Datum: middle of the opening, underside of the floor; x forward.

- Job: removable belly section of a survey aircraft. It carries the payload and closes the fuselage.
- Opening: 480.8 mm long; its side edges are 36.4 mm up, with 12 mm corner radii. The fuselage is 180 mm wide. Its belly rises 3° from the centre line to each side, from 1 mm below the datum to 3.3 mm above it where the corners begin. The part should lie flush.
- Fixing: two side rails, 176.6 mm over their outer faces, each with M4 threads at x = -210, 0 and 210, 26 mm up.
- Payload rails inside and wear strips below share M4 screws at x = ±62.5 and ±187.5, y = ±62.5.
- A camera looks down through a 60 mm opening at x = 175.
- Load: 11 kg at 11 g along x, 1.2 kN. It lands on the wear strips.
- Dust, wet grass, petrol. 20 a year.

The fuselage gives this part a floor and two sides, so it is a channel: one laser-cut blank of 1.5 mm 5052-H32, bent six times and painted. 5052 bends without cracking, and a blank needs no tool of its own.

The channel is 480 mm long, leaving 0.4 mm at each end. Inside it measures 176.6 mm, to lie against the side rails, and outside 179.6, nearly flush with the fuselage's sides. The sides are 36 mm high with 12 mm top corners, which follow the opening. The inside bend radius is 6.5 mm at the sides, and 2 mm at four small end lips, which are bent last, on 40 mm tools.

The flat floor is not flush with the belly. At the corners it stands 3.3 mm too low, and plain ends would leave a slit of up to 3.3 - 1.5 = 1.8 mm, open to dust and wet grass. So each end has two lips, 10 mm high, from 40 to 80 mm off the centre line. They rise past the belly's edge, whose upper side is at most 3.3 + 1.6 = 4.9 mm up, and leave a gap of 0.5 mm or less. Nearer the centre line, floor and belly differ by 1.1 mm at most, less than the thickness of either, so no slit opens there; a lip's round bend would open one of 1.4 mm. After painting, the notches beside the lips and the open corners between lips and sides are filled with polysulphide sealant, which withstands petrol, up to the lips' height.

The step itself remains, since the floor has to stay flat for the payload rails and wear strips. Before the part is made, the fuselage's designer must add wedges, glued under its belly at both ends of the opening, on each side from 40 mm off the centre line out and round the corner: 1.1 to 3.3 mm thick at the opening, level with the floor's underside, and running out to nothing over 30 mm. The fuselage doesn't have these wedges yet, and until it does, the part is not flush at the corners. The model below holds only the channel with its lips.

Six 4.5 mm side holes take the fixing screws. In the launch each carries 1,200 / 6 = 200 N, and the sheet bears it with 200 / (4 x 1.5) = 33 MPa. Eight more holes in the floor clamp it between payload rails and wear strips, which stiffen the thin floor where it is loaded. The camera's opening is cut in the same blank.

The model, in OpenSCAD:

```openscad
// Payload pallet. The belly between the wings; it carries the payload and drops out on six screws.

$fn = 96;

HULL_W = 90;
HULL_WALL = 1.6;
GLUE = 0.1;
INSIDE = HULL_W - HULL_WALL - GLUE;
PALLET_X = [700, 1180];
PALLET_TOP = 40;
PALLET_T = 1.5;
PALLET_R = 6.5;
PALLET_SCREWS = [-210, 0, 210];
PALLET_SCREW_Z = 30;
STRIP_T = 4;
STRIP_HOLES = [1, 6, 11, 16];
GRID_Y = 62.5;
GRID = 25;
GRID_HOLES = 18;
TRIM_R = 12;
// end lips: middle from the centre line, width, height, inside bend radius
LIP_Y = 60;
LIP_W = 40;
LIP_H = 10;
LIP_R = 2;
LIP_NOTCH = [5, 1.5];  // length and width of the bend relief beside each lip
CAMERA_X = 1115;
WINDOW_D = 60;
PALLET_L = PALLET_X[1] - PALLET_X[0];
GRID_X = [for (k = [0 : GRID_HOLES - 1]) (k - (GRID_HOLES - 1) / 2) * GRID];
WINDOW_X = CAMERA_X - (PALLET_X[0] + PALLET_X[1]) / 2;
eps = 0.01;

module rounded_rectangle(w, h, r) {
    offset(r = r) square([w - 2 * r, h - 2 * r], center = true);
}

module belly() {
    rotate([90, 0, 90])
        linear_extrude(PALLET_L + 2 * eps, center = true)
            translate([0, PALLET_TOP])
                difference() {
                    rounded_rectangle(2 * (INSIDE + PALLET_T), 2 * PALLET_TOP, PALLET_R + PALLET_T);
                    rounded_rectangle(2 * INSIDE, 2 * (PALLET_TOP - PALLET_T), PALLET_R);
                }
}

module side_trim() {
    rotate([90, 0, 0])
        linear_extrude(4 * HULL_W, center = true)
            difference() {
                rounded_rectangle(PALLET_L, 2 * (PALLET_TOP - STRIP_T), TRIM_R);
                for (x = PALLET_SCREWS)
                    translate([x, PALLET_SCREW_Z - STRIP_T]) circle(2.25);
            }
}

module lip_notches() {
    for (x = [-1, 1] * PALLET_L / 2, y = [-1, 1] * LIP_Y)
        translate([x, y, -eps])
            linear_extrude(PALLET_T + 2 * eps)
                square([2 * LIP_NOTCH[0], LIP_W + 2 * LIP_NOTCH[1]], center = true);
}

module lips() {
    rotate([90, 0, 0])
        linear_extrude(LIP_W, center = true)
            translate([0, LIP_H])
                difference() {
                    rounded_rectangle(PALLET_L, 2 * LIP_H, LIP_R + PALLET_T);
                    rounded_rectangle(PALLET_L - 2 * PALLET_T, 2 * (LIP_H - PALLET_T), LIP_R);
                    translate([-PALLET_L, 0]) square([2 * PALLET_L, 2 * LIP_H]);
                }
}

difference() {
    union() {
        difference() {
            intersection() {
                belly();
                side_trim();
            }
            lip_notches();
        }
        // the lips close the slit under the belly's corners; sealant fills the notches beside them
        for (s = [1, -1])
            translate([0, s * LIP_Y, 0]) lips();
    }
    for (s = [1, -1], k = STRIP_HOLES)
        translate([GRID_X[k], s * GRID_Y, -eps]) cylinder(r = 2.25, h = 2 * PALLET_T);
    translate([WINDOW_X, 0, -eps]) cylinder(d = WINDOW_D, h = 2 * PALLET_T);
}
```
